Each motor pod of our drone holds a speed controller, a board whose back is bare and carries up to 50.4 V. It is screwed up under an aluminium deck, which must take its heat. Design what goes in the 0.45 mm between them.

Datum: the motor's axis, x outward. The board is a 54 mm circle cut by two flats 42 mm apart (y = ±21). Behind x = -14 the deck steps back 4 mm to clear soldered leads, which lie within y = ±6, so there is no contact there. Only the step's two ends are rounded, at 4.5 mm, and leave the deck low over the board's rear corners: from y = ±12.8 at x = -14 back to y = ±15.4 at x = -22.2. M2.5 screws pass at x = -8.5 and 3, y = ±17.3. Three motor plugs, 4.6 mm across, pass on a 23 mm radius at -24, 0 and 24 degrees. The board comes off for repairs. Six pods a drone, 240 pads a year.

The pad has to conduct heat and insulate at once, in a gap too thin for a moulded part. I use heat-conducting silicone sheet with glass reinforcement; the glass keeps a burr or a solder point from pushing through. Grease would conduct, but it would not keep 50 V off the deck.

At 0.5 mm it is pressed by 0.05 mm when the four screws are tight, enough for contact without bending the board. It follows the board's outline, to keep live copper off the deck. At the rear, between y = ±14, it ends at x = -15, 1 mm past the straight part of the deck's step, so the soldered leads stay free. Beyond ±14 it runs on to the board's rim as two ears, because of the step's rounded ends: a pad cut straight across at x = -15 would leave low deck up to 7.2 mm behind it, over a width of up to 5.4 mm, with only 0.45 mm of air between it and the live board. The ears cover both corners, reach at least 0.8 mm past the low deck's edge, and stay 8 mm clear of the leads.

The screw holes are 2.7 mm and the plug holes 4.6 mm. It is laser-cut flat, and it peels off when the board is changed.

The model, in build123d:

```python
"""Heat pad."""

import math
from build123d import *

DECK_RELIEF_X = -14
PHASE_R = 23
PHASE_ANGLES = (-24, 0, 24)
BULLET = (3.5, 4.6, 6)
ESC_D = 54
ESC_W = 42
ESC_HOLE = 2.7
ESC_SCREWS = [(x, y) for x in (-8.5, 3) for y in (-17.3, 17.3)]
HEAT_PAD_T = 0.5
HEAT_PAD_LAP = 1
HEAT_PAD_EAR_Y = 14  # beyond it the pad runs on to the board's rim, under the rounded ends of the deck's step


def polar(r, angle, side=0):
    """A point r out along that direction, and side to its left."""
    c, s = math.cos(math.radians(angle)), math.sin(math.radians(angle))
    return r * c - side * s, r * s + side * c


PHASES = [polar(PHASE_R, a) for a in PHASE_ANGLES]


def controller_outline():
    """The board's outline: a circle cut by two flats."""
    with BuildSketch() as outline:
        Circle(ESC_D / 2)
        Rectangle(2 * ESC_D, ESC_W, mode=Mode.INTERSECT)
    return outline.sketch


with BuildPart() as pad:
    extrude(controller_outline(), amount=HEAT_PAD_T)
    with Locations((DECK_RELIEF_X - HEAT_PAD_LAP, 0, 0)):  # room for the soldered leads
        Box(ESC_D, 2 * HEAT_PAD_EAR_Y, HEAT_PAD_T, align=(Align.MAX, Align.CENTER, Align.MIN), mode=Mode.SUBTRACT)
    for points, d in ((ESC_SCREWS, ESC_HOLE), (PHASES, BULLET[1])):
        with Locations(*points):
            Hole(d / 2)

result = pad.part
```
